The outer wall of a crawler track's frame on a small demolition machine, 500 a year, working in wet rubble. Measured from midway between the wheels at axle height (x forward, y up), it holds the ends of three roller shafts by M16 bolts at x -200, 20 and 240, y -65, each loading it with up to 3.4 kN, and guides the idler's 25 mm axle, which slides level from x -460 to -410. It joins a roof at y 68, a cross wall at x -165 and two ribs whose roots span x 291 to 316, and carries a dirt cover on four M6 screws at x -370 and 265, y -28 and 58. Four M16 bolts inside the frame, at x -100 and 190, y -5 and 40, must be reached with a socket from outside. The track's inner face runs at y 110 and -110.

Everything this plate does lies in one plane, so it is a flat laser-cut blank of 10 mm S355, welded to roof, wall and ribs and painted with them. At a roller, 3.4 kN on a 16 mm bolt and 10 mm of plate is 21 MPa.

- The idler's slot is 25.4 mm wide with 50 mm between its end centres, which gives the whole slide. Behind it 27 mm of plate remain.
- Rounded lugs of 27 mm radius reach down round the roller bolts to y -92, 18 mm short of the track. Between them the edge stays at y -62.
- A window of 350 x 86 mm uncovers all four frame bolts for a socket. Its corners have 12 mm radii.
- The front edge ends at x 316, flush with the ribs' roots.
- The cover's four M6 threads are tapped straight into the plate, which is thick enough for them.

The model, in build123d:

```python
"""Track outer plate."""

import math
from build123d import *

CLEAR = {3: 3.4, 4: 4.5, 5: 5.5, 6: 6.6, 8: 9, 10: 11, 12: 13.5, 16: 17.5}
SMALL_PIN = 25
CUT_PLAY = 0.4
WHEELBASE = 900
TRACK_INSIDE = 110
FRAME_T = 10
ROLLER_D, ROLLERS = 90, (-200, 20, 240)
ROLLER_BOLT = (16, 25)
ROLLER_Y = ROLLER_D / 2 - TRACK_INSIDE
RAM_STROKE, IDLER_BACK = 50, 40  # the idler draws back so far to let the track off; the rest of the stroke takes up its wear
ROOF_X = (-320, 290)
OUTER_END = 316
TONGUE_R = 97
TRACK_COVER_SCREWS = [(x, y) for x in (-370, 265) for y in (-28, 58)]


def polar(radius, degrees, about=(0, 0)):
    return about[0] + radius * math.cos(math.radians(degrees)), about[1] + radius * math.sin(math.radians(degrees))


def heading(a, b):
    return math.degrees(math.atan2(b[1] - a[1], b[0] - a[0]))


def outline(corners):
    """A polygon; a third number rounds that corner."""
    with BuildSketch() as sketch:
        with BuildLine():
            Polyline(*[corner[:2] for corner in corners], close=True)
        make_face()
        for x, y, radius in (corner for corner in corners if len(corner) == 3):
            fillet(sketch.vertices().sort_by_distance((x, y, 0))[0], radius)
    return sketch.sketch


def outward(a, b):
    """The way that the tangent from one circle to the next faces."""
    return heading(a, b) - math.degrees(math.acos((a[2] - b[2]) / math.dist(a[:2], b[:2])))


def taut(circles):
    """The shape inside a band drawn anticlockwise round circles (x, y, radius); one with a negative radius presses it in."""
    spans = [(polar(a[2], outward(a, b), a), polar(b[2], outward(a, b), b)) for a, b in zip(circles, circles[1:] + circles[:1])]
    with BuildSketch() as sketch:
        with BuildLine():
            for (start, end), (onward, _) in zip(spans, spans[1:] + spans[:1]):
                straight = Line(start, end)
                if math.dist(end, onward) > 1e-6:
                    TangentArc(end, onward, tangent=straight % 1)
        make_face()
    return sketch.sketch


def plate(face, t, holes=(), windows=()):
    """A flat piece on z = 0. holes: (diameter, places); windows: (x, y, length, height)."""
    with BuildPart() as part:
        with BuildSketch():
            add(face)
            for d, spots in holes:
                with Locations(*spots):
                    Circle(d / 2, mode=Mode.SUBTRACT)
            for x, y, length, height in windows:
                with Locations((x, y)):
                    RectangleRounded(length, height, min(length, height, 60) / 5, mode=Mode.SUBTRACT)
        extrude(amount=t)
    return part.part


def roller_pins():
    return [(x, ROLLER_Y) for x in ROLLERS]


front = OUTER_END
holes = [(6, TRACK_COVER_SCREWS)]
windows = [(45, 17, 350, 86)]

with BuildSketch() as face:
    add(outline([(-500, -62, 45), (front, -62, 10), (front, 82, 10), (-500, 82, 60)]))
    for x in ROLLERS:
        add(taut([(x - 45, -60, 0), (x, ROLLER_Y, 27), (x + 45, -60, 0)]))
    if front > OUTER_END:
        add(taut([(ROOF_X[1], 82, 0), (ROOF_X[1], -62, 0), (WHEELBASE / 2, 0, TONGUE_R)]))
    with Locations((IDLER_BACK - RAM_STROKE / 2 - WHEELBASE / 2, 0)):
        SlotCenterToCenter(RAM_STROKE, SMALL_PIN + CUT_PLAY, mode=Mode.SUBTRACT)  # the idler's axle slides here

result = plate(face.sketch, FRAME_T, [(CLEAR[ROLLER_BOLT[0]], roller_pins()), *holes], windows)
```
